- Pushes and pulls the piston of a fountain pen's filler without turning. Datum: the rear face of its flange, tail upward, piston drawn back.
- Rubber seal: grips a head in front of the flange. Its pocket is 3 mm wide for 2.4 mm, then 4.5 mm, 4.3 mm deep in all. The reservoir's bore is 6.5 mm.
- Guide: a slot 2.7 × 4.4 mm, from 3.5 to 9.5.
- Nut: 4.4 mm bore with one ridge of 6 mm lead and 45° flanks, 1.8 mm wide at its 3.25 mm crest. It starts at 18.6 and rises 5.5 mm.
- Travel: 31 mm forward, while the nut backs away 2.8 mm.
- Free room behind ends at 62.
- Load: 0.15 N m of finger torque and about 90 N of thrust when the piston is forced home.
- 10,000 a year.

The rod slides in a guide and a nut at once, so it is acetal, which needs no oil.

Its section is a 4.2 mm round cut to flats 2.5 mm apart, which key it in the slot with 0.2 mm of play. The thread groove has a 3 mm root, wider than the flats, so it marks only the two round edges. The mould parts through the flats and both halves draw freely off the 45° flanks.

Length follows from the travel: the nut's far end comes to 18.6 + 31 + 2.8 + 5.5 = 57.9 mm, and the rod is 58 mm.

Where the groove leaves about 3.6 × 2.5 mm, the full finger torque gives some 29 MPa in shear. That is bearable in acetal but no more, and forcing the piston home should be tried.

The 6 mm flange backs the seal. A 4.6 mm barb on a 3.1 mm stem holds it by a 0.75 mm step.

CAD program (FreeCAD, mm):

```python
"""Piston rod."""

import FreeCAD as App
import Part
from FreeCAD import Vector

BARREL_AT = 32
WALL_Z = 8
WALL_T = 1.5
STROKE = 31
SEAL_L = 5.5
FLANGE_D, FLANGE_T, STEM_D, STEM_L, BARB_D, BARB_L = 6, 1, 3.1, 2.4, 4.6, 1.9  # the rod's head
ROD_D = 4.2
ROD_FLATS = 2.5
ROD_L = 58
ROD_ROOT = 3
LEAD = 6
GROOVE_W = 2
NUT_AT = 96
THREAD_Z = 1.6
TANK_Z = WALL_Z + WALL_T
ROD_AT = BARREL_AT + TANK_Z + STROKE + SEAL_L + FLANGE_T


def rod_head():
    """The barbed head that carries the piston seal."""
    z, stem, barb = -FLANGE_T - STEM_L, STEM_D / 2, BARB_D / 2
    neck = Part.makeCylinder(stem, STEM_L, Vector(0, 0, z))
    collar = Part.makeCylinder(barb, BARB_L / 2, Vector(0, 0, z - BARB_L / 2))
    tip = Part.makeCone(stem, barb, BARB_L / 2, Vector(0, 0, z - BARB_L))
    return neck.multiFuse([collar, tip])


def thread_ridge(d, width, rise):
    """A helical ridge with 45 degree flanks, whose crest faces inward at diameter d."""
    r = d / 2
    helix = Part.makeHelix(LEAD, rise, r)
    profile = Part.makePolygon([
        Vector(r, 0, -width / 2),
        Vector(r + 1, 0, -width / 2 - 1),
        Vector(r + 1, 0, width / 2 + 1),
        Vector(r, 0, width / 2),
        Vector(r, 0, -width / 2),
    ])
    return Part.Wire(helix.Edges).makePipeShell([profile], True, True)


groove = thread_ridge(ROD_ROOT, GROOVE_W, LEAD)
rod = Part.makeCylinder(ROD_D / 2, ROD_L).common(
    Part.makeBox(ROD_FLATS, 2 * ROD_D, ROD_L, Vector(-ROD_FLATS / 2, -ROD_D, 0))
)
for z in range(-LEAD, STROKE + 2 * LEAD, LEAD):
    rod = rod.cut(groove.translated(Vector(0, 0, NUT_AT + THREAD_Z - ROD_AT + z)))
flange = Part.makeCylinder(FLANGE_D / 2, FLANGE_T, Vector(0, 0, -FLANGE_T))
rod = rod.multiFuse([flange, rod_head()]).removeSplitter()

result = rod
Part.show(result)
```
